A rover's wheel sits directly on the shaft of its gearmotor, and this bracket hangs that motor under the frame; eight are needed a year, for dry indoor use. Taking the shaft's axis and the gearbox's front face as datum, the gearbox has a 12 mm boss on the shaft and M3 threads, 3 mm deep, on a 31 mm circle centred 7 mm below the shaft, at 30° and 150° and at 210° and 330°, while the frame's flat underside lies 23.6 mm above the shaft, starts 5 mm behind the face and takes M4 bolts 41 and 65 mm behind it, 15 mm to either side. The wheel's hub turns 6.5 mm in front of the face, the floor lies 76 mm below the shaft and 40 mm must stay free, and the wheel pushes up with 25 N at 37 mm in front of the face and sideways with up to 16 N at the floor.

One plate in front of the gearbox and one foot under the frame do the job, so I laser-cut 3.04 mm 5052 sheet and bend it once. Plate, washer and button head together stand 5.2 mm proud of the gearbox's face, which leaves 1.3 mm to the turning hub.

The bracket is 44 mm wide. The wheel's moment on the plate is 25 × 35.5 + 16 × 76 = 2100 N mm. Across the upper motor screws and the boss hole 25 mm of width is left, so the stress is about 55 MPa. The 4 mm inside bend ends 4 mm behind the gearbox's face, 1 mm before the frame begins, so the foot lies flat. It runs back 73 mm, past the second row of bolts.

The plate ends 27 mm below the shaft, 49 mm above the floor, with its lower corners rounded to 16 mm. Powder coat finishes it.

The part in CadQuery (millimetres):

```python
"""Motor bracket. In the motor's own frame: the shaft along z, the foot above it."""

import math
import cadquery as cq

PLATE = 3.04
PLATE_BEND = 4  # inside radius
CLEAR3, CLEAR4 = 3.4, 4.5  # clearance holes for M3 and M4
DECK_T = 3
DECK_Z = 128
TUBE = 25.4
FRAME_TOP = DECK_Z - DECK_T
FRAME_LOW = FRAME_TOP - TUBE
WHEEL_D = 152
MOTOR_OFF = 7
MOTOR_RING = 31
MOTOR_BOSS = 12
MOTOR_THREADS = [(MOTOR_RING / 2 * math.cos(math.radians(a)), MOTOR_RING / 2 * math.sin(math.radians(a)) - MOTOR_OFF) for a in (30, 150, 210, 330, 90, 270)]
BRACKET_W, BRACKET_FOOT, BRACKET_RISE = 44, 73, FRAME_LOW - WHEEL_D / 2
BRACKET_BOLTS = [(across, inboard) for inboard in (41, 65) for across in (-15, 15)]

end = -MOTOR_OFF - BRACKET_W / 2 + 2
foot = BRACKET_RISE - PLATE
part = (
    cq.Workplane("YZ")
    .polyline([
        (end, 0),
        (foot, 0),
        (foot, -BRACKET_FOOT),
        (BRACKET_RISE, -BRACKET_FOOT),
        (BRACKET_RISE, PLATE),
        (end, PLATE),
    ])
    .close()
    .extrude(BRACKET_W / 2, both=True)
)
part = part.edges("|X").edges(cq.selectors.NearestToPointSelector((0, foot, 0))).fillet(PLATE_BEND)
part = part.edges("|X and >Y and >Z").fillet(PLATE_BEND + PLATE)
part = part.edges("|Z and <Y").fillet(16)
part = part.edges("|Y and <Z").fillet(4)

motor_holes = (
    cq.Workplane("XY")
    .circle((MOTOR_BOSS + 0.3) / 2)
    .extrude(PLATE)
    .pushPoints(MOTOR_THREADS[:4])
    .circle(CLEAR3 / 2)
    .extrude(PLATE)
)
foot_holes = (
    cq.Workplane("XZ", origin=(0, BRACKET_RISE, 0))
    .pushPoints([(across, -inboard) for across, inboard in BRACKET_BOLTS])
    .circle(CLEAR4 / 2)
    .extrude(PLATE)
)

result = part.cut(motor_holes).cut(foot_holes)
```
